A stranded rover is pulled home backwards by two towing points under its tail. This is one of them.

- Sits on a flat, sloping floor panel of 1.5 mm mild steel, 58 degrees from horizontal and 130 mm long up the slope
- An upright steel wall, 2.3 mm thick, stands behind the panel in the same plane as the pull
- Takes a hook or shackle up to 16 mm thick
- Pull of 1000 N straight back, which is 32 degrees off the panel's normal
- Nothing may hang lower than the panel's bottom edge
- Mud, stones and wet grass; hands reach for it blind
- Ten a year, permanently attached

A flat plate set on edge, in line with the wall behind, takes the pull in its own plane and passes it on without bending the thin panel. It is laser-cut from 3 mm S235 and welded along its foot.

The foot is 90 mm long, which spreads the weld and still fits the 130 mm slope. The 20 mm eye leaves play round a 16 mm hook. Its centre stands 22 mm off the panel, so 12 mm of steel remain under the hole.

About 10 mm of steel surround the eye. The pull gives 1000/(2 x 10 x 3.04) = 16 MPa there, so wear and knocks matter more than strength. The nose is rounded to 20 mm and the edges are tumbled for the sake of hands. It is powder coated after welding.

The part in CadQuery (millimetres):

```python
"""Tow lug. Its foot lies along x, on the sloping panel, in line with the wall behind."""

import cadquery as cq

PLATE_T = 3.04
TOW_FOOT, TOW_REACH, TOW_EYE, TOW_R = 90, 22, 20, 20

outline = (
    cq.Sketch()
    .polygon([
        (TOW_FOOT / 2, 0),
        (TOW_FOOT / 2, 4),
        (0, TOW_REACH + 1.5 * TOW_R),
        (-TOW_FOOT / 2, 4),
        (-TOW_FOOT / 2, 0),
        (TOW_FOOT / 2, 0),
    ])
    .vertices(">>Y[1]").fillet(3)
    .reset()
    .vertices(">Y").fillet(TOW_R)
    .reset()
    .push([(0, TOW_REACH)])
    .circle(TOW_EYE / 2, mode="s")
    .reset()
)

lug = cq.Workplane("XY").placeSketch(outline).extrude(PLATE_T)

result = lug
```
